An inductive switch tells a robot when its head is near the top. The switch stays on the column; something on the moving head has to trip it.

Datum: the front one of two M2 threads in the head's flat left side. The second is 6 mm behind it. The switch's face is 8 mm wide, with its middle 22.5 mm behind the datum, and it lies parallel to the head's side, recessed 0.7 mm from that plane. It senses steel at up to 1.5 mm. With the head at the top of its travel, the sensing spot is 1.5 mm above the threads. The signal should begin between 6 and 11 mm below the top, and must hold if the head overruns upward by 10 mm to its stop. No load except its own weight. Indoors, 20 a year.

The mounting face and the sensing plane are parallel and already 0.7 mm apart, inside the 1.5 mm range. So a flat plate does the job, with no bend to set. It has to be steel for the switch: 1 mm DC01, laser-cut and zinc plated.

A foot 10 mm high carries two 2.4 mm holes and reaches back to the switch. There it widens into a blade 8 mm long, the width of the switch's face, and 20 mm high, centred on the screws.

The height comes from the travel. The spot meets the blade's upper edge when it is 10 mm above the threads, which is 8.5 mm below the top of travel. After a 10 mm overrun it is 8.5 mm below the threads, still 1.5 mm inside the lower edge.

CAD program (OpenSCAD, mm):

```openscad
// Z flag. Its origin is the middle of the foot's front edge, on the face that lies on the head, 2.5 mm in front of the datum thread; y runs back, z up.

$fn = 96;

CLEARANCE = 2.4; // M2
SHEET_T = 1;
Z_FLAG_L = 29;
Z_FLAG_W = 10;
Z_FLAG_SCREWS = [2.5, 8.5];
Z_BLADE_W = 8;
Z_BLADE_H = 20;
CORNER_R = 1;

blade = Z_FLAG_L - Z_BLADE_W;

// Rounds every corner, inner and outer, to radius r.
module rounded(r) {
    offset(r = r) offset(r = -2 * r) offset(delta = r) children();
}

module outline() {
    rounded(CORNER_R) union() {
        translate([0, -Z_FLAG_W / 2]) square([Z_FLAG_L, Z_FLAG_W]);
        translate([blade, -Z_BLADE_H / 2]) square([Z_BLADE_W, Z_BLADE_H]);
    }
}

module flag() {
    translate([-SHEET_T, 0, 0])
        rotate([90, 0, 90])
            linear_extrude(SHEET_T)
                difference() {
                    outline();
                    for (y = Z_FLAG_SCREWS)
                        translate([y, 0]) circle(d = CLEARANCE);
                }
}

flag();
```
